A lapping machine's sun gear is driven from below by a shaft that runs inside the lower plate's spindle and round a third shaft. Heights in mm are from the drive wheel's lower shoulder.

- Wheel: bore 58, z 0 to 35, shrunk on from below, with two opposite keyways 12 wide.
- Needle bearing 60 × 72 × 25 without inner ring, z 43 to 68; its seal for 60 lies at z 38 to 42.
- Ball bearing 60 × 95 × 18, z 464 to 482, which locates the shaft both ways.
- Lip seal for 70, z 530 to 540, pushed on from above, with alumina slurry beyond it.
- Gear hub: bore 58, one keyway 12 wide, resting at z 546.
- Inner shaft of 39 diameter; the spindle's bore is 66, widened to 86 from z 458 to 464, under the ball bearing. Stay between z −7 and 592.
- Peak torque 310 N m, 47 rpm.
- The shaft is lowered through the spindle with its ball bearing on.
- 60 a year.

Needles that run straight on the shaft need a hard race, while keyseats are better left tough. C45 allows both: it is induction-hardened from the race to the upper seal's land, and the keyed ends stay soft. Only the land is also hard-chromed, because grit can reach it.

The shaft is turned from hollow bar. Its bore of 42 clears the inner shaft by 1.5 all round. Under the keyseats 3 mm of wall remain, where 310 N m give 310,000/(2 × 1,900 × 3) = 27 MPa.

The diameters grow upward, from 58 through 60 to 70, so the shaft can be lowered through its needle bearing. Between race and ball bearing it is 59, and the bearing's ring is pressed on only over the last 28. A circlip below and the shoulder of the 70 land above hold that ring.

The land's upper end tapers to 66 over 6 mm to open the seal's lip. A second circlip backs the shrunk wheel.

The model, in build123d:

```python
"""Sun shaft. Hardened from the needles' race to the upper seal's land, which is also hard-chromed; its keyed ends stay soft. Here z = 0 is the shaft's lower end, 6 below the wheel's lower shoulder."""

import math
from build123d import *

PLATE_32 = 31.75
JOURNAL_FIT = 0.015  # m5 under a bearing's inner ring
RING_SLIP = 0.02
SLIP_FIT = 0.025  # g6 in the H7 bore of a keyed hub
SHRINK_FIT = 0.035  # r6 in the H7 bore of the sun wheel, which goes on at 130 C
KEY_FIT = 0.02  # N9 across a keyseat
RELIEF_W, RELIEF_DEEP = 3, 0.3  # run-out for the grinding wheel at a shoulder
LEAD_IN = {32: (3, 4), 50: (3.5, 5), 70: (4, 6), 120: (5.5, 6), 125: (5.5, 6)}  # DIN 3760: the cone that leads a lip onto its land starts so much smaller, and is so long
DECK_TOP = 600
DECK_Z = DECK_TOP - PLATE_32
LOWER_TAPER = (95, 145, 32)
SPINDLE_TOP = 925
SUN_SHAFT_D, SUN_SHAFT_BORE, SUN_SEAT_D, SUN_SHAFT_Z, SUN_SHAFT_TOP = 60, 42, 58, 437, 1033
SUN_CLIP_TOP = 443
SUN_GRUB_Z = 1011
SUN_WHEEL_TOP = 478
SUN_HUB_SEAT = 989
SUN_LOWER_BEARING_Z = 486
NEEDLE, RACE_LEAD_IN = (SUN_SHAFT_D, 72, 25), (59.2, 2)  # NK 60/25, without an inner ring: its needles run on the hardened sun shaft
RACE_TOP = SUN_LOWER_BEARING_Z + NEEDLE[2] + 4
DRUM_SHAFT_D = 40
DRUM_TAIL_D = 35
SEALS = {"Spindle": (120, 150, 12), "Lower wheel": (125, 150, 12), "Sun shaft": (70, 90, 10), "Sun race": (*NEEDLE[:2], 4), "Drum shaft": (50, 72, 8), "Hanger rod": (32, 47, 7)}  # DIN 3760, by what they run on
RING_PINION_BORE = 35
LIFT_PINION_BORE = 16
COUNTER_D = 42
LIFT_SPACER_H = 45
WORM_075 = dict(centres=75, foot=86, top=119, long=172, wide=112, hub=120, bore=28, side=57, spigot=95, circle=115, thread=8, reach=112.5, rails=(-110, 142))
WORM_040 = dict(centres=40, foot=50, top=71.5, long=100, wide=71, hub=78, bore=18, side=36.5, spigot=60, circle=75, thread=6, reach=70)
KEYS = {11: (4, 4, 2.5), 16: (5, 5, 3), 18: (6, 6, 3.5), 24: (8, 7, 4), 28: (8, 7, 4), 35: (10, 8, 5), 40: (12, 8, 5), 42: (12, 8, 5), 58: (12, 8, 5), 95: (20, 12, 7.5)}  # DIN 6885; smaller in the two hollow shafts
BEARINGS = {"6008": (40, 68, 15), "6012": (60, 95, 18), "6205": (25, 52, 15), "6207": (35, 72, 17), "61840": (200, 250, 24)}
SHAFT_CLIPS = {58: (55, 2, 5.6, 7.3), 60: (57, 2, 5.8, 7.4), 200: (195, 4, 14, 14.2)}  # DIN 471
CLIP_PLAY = 0.15


def outline(points):
    """A face through (x, y) or (x, y, corner radius), looking along +z."""
    runs = []
    for before, point, after in zip([points[-1], *points], points, [*points[1:], points[0]]):
        p = Vector(*point[:2])
        if len(point) < 3:
            runs.append([p])
            continue
        a, b = (Vector(*before[:2]) - p).normalized(), (Vector(*after[:2]) - p).normalized()
        half = math.acos(a.dot(b)) / 2
        leg = point[2] / math.tan(half)
        runs.append([p + a * leg, p + (a + b).normalized() * (point[2] / math.sin(half) - point[2]), p + b * leg])
    edges = []
    for run, following in zip(runs, [*runs[1:], runs[0]]):
        if len(run) == 3:
            edges.append(Edge.make_three_point_arc(*run))
        if (following[0] - run[-1]).length > 1e-6:
            edges.append(Edge.make_line(run[-1], following[0]))
    face = Face(Wire(edges))
    return face if face.normal_at().Z > 0 else -face


def section(*points):
    """Half the section of a round piece, through (diameter, z) or (diameter, z, corner radius)."""
    return Plane.XZ * outline([(p[0] / 2, *p[1:]) for p in points])


def stepped(bore, start, *steps, edge=1, mouth=0):
    """The section of a shaft with chamfered ends: steps of (diameter, height reached) or, for a cone, (diameter, height, diameter there); the height start becomes z = 0."""
    points, z = [], 0
    for d, top, *cone in steps:
        points += [p for p in ((d, z), (cone[0] if cone else d, top - start)) if p not in points]
        z = top - start
    low, high = points[0][0], points[-1][0]
    inside = [(bore + 2 * mouth, z), (bore, z - mouth), (bore, mouth), (bore + 2 * mouth, 0)] if mouth else [(bore, z), (bore, 0)]
    return section((low - 2 * edge, 0), (low, edge), *points[1:-1], (high, z - edge), (high - 2 * edge, z), *inside)


def under_shoulder(d, top):
    """The steps of a ground seat and the relief in which it ends."""
    return (d, top - RELIEF_W), (round(d) - 2 * RELIEF_DEEP, top)


def over_shoulder(d, shoulder, top):
    return (round(d) - 2 * RELIEF_DEEP, shoulder + RELIEF_W), (d, top)


def land_from_above(d, top):
    less, long = LEAD_IN[d]
    return (d, top - long), (d, top, d - less)


def oblong(w, h, r=0, at=(0, 0, 0)):
    return Pos(*at) * outline([(x * w / 2, y * h / 2, r)[: 3 if r else 2] for x, y in ((1, -1), (1, 1), (-1, 1), (-1, -1))])


def keyseat_outline(d, middle, long):
    wide = KEYS[d][0] - KEY_FIT
    return oblong(wide, long, wide / 2, (0, middle))


def keyseat(d, middle, long, turn=0):
    _, high, sunk = KEYS[d]
    extrude(Rot(0, 0, turn) * (Plane.YZ.offset(d / 2 - sunk) * keyseat_outline(d, middle, long)), high, mode=Mode.SUBTRACT)


LIFT_AXIS_Z = DECK_Z - LIFT_SPACER_H - WORM_040["side"]
SHAFT_KEYS = {
    "Spindle": [(LOWER_TAPER[0], 534, 50)],
    "Sun shaft": [(SUN_SEAT_D, 460, 32), (SUN_SEAT_D, 460, 32, 180), (SUN_SEAT_D, SUN_GRUB_Z, 36)],
    "Drum shaft": [(DRUM_TAIL_D, 390, 36), (DRUM_TAIL_D, 390, 36, 180), (DRUM_SHAFT_D, 1123, 56)],
    "Main countershaft": [(COUNTER_D, 260, 63), (COUNTER_D, 375, 63), (COUNTER_D, 523.5, 36)],
    "Sun countershaft": [(WORM_075["bore"], 245, 63), (COUNTER_D, 433, 63)],
    "Ring stub shaft": [(WORM_075["bore"], 245, 63), (COUNTER_D, 333, 36)],
    "Ring countershaft": [(COUNTER_D, 396, 36), (RING_PINION_BORE, 740, 50)],
    "Lift shaft": [(WORM_040["bore"], LIFT_AXIS_Z, 40), (LIFT_PINION_BORE, 678, 25)],
}


def keyseats(shaft, start):
    for d, z, long, *turn in SHAFT_KEYS[shaft]:
        keyseat(d, z - start, long, *turn)


seat, journal, (groove, thick, *_), bearing = SUN_SEAT_D - SLIP_FIT, SUN_SHAFT_D + JOURNAL_FIT, SHAFT_CLIPS[SUN_SHAFT_D], SPINDLE_TOP - BEARINGS["6012"][2]
(end_groove, end_thick, *_), race = SHAFT_CLIPS[SUN_SEAT_D], SUN_SHAFT_D - RING_SLIP
with BuildPart() as part:
    revolve(stepped(SUN_SHAFT_BORE, SUN_SHAFT_Z, (seat, SUN_CLIP_TOP - end_thick - CLIP_PLAY), (end_groove, SUN_CLIP_TOP), *under_shoulder(SUN_SEAT_D + SHRINK_FIT, SUN_WHEEL_TOP),
                    (RACE_LEAD_IN[0], SUN_WHEEL_TOP + RACE_LEAD_IN[1], race), (race, RACE_TOP),
                    (SUN_SHAFT_D - 1, bearing - 10), (journal, bearing - thick - CLIP_PLAY), (groove, bearing), *under_shoulder(journal, SPINDLE_TOP),
                    *land_from_above(SEALS["Sun shaft"][0], SUN_HUB_SEAT), *over_shoulder(seat, SUN_HUB_SEAT, SUN_SHAFT_TOP), mouth=1), Axis.Z)
    keyseats("Sun shaft", SUN_SHAFT_Z)

result = part.part
```
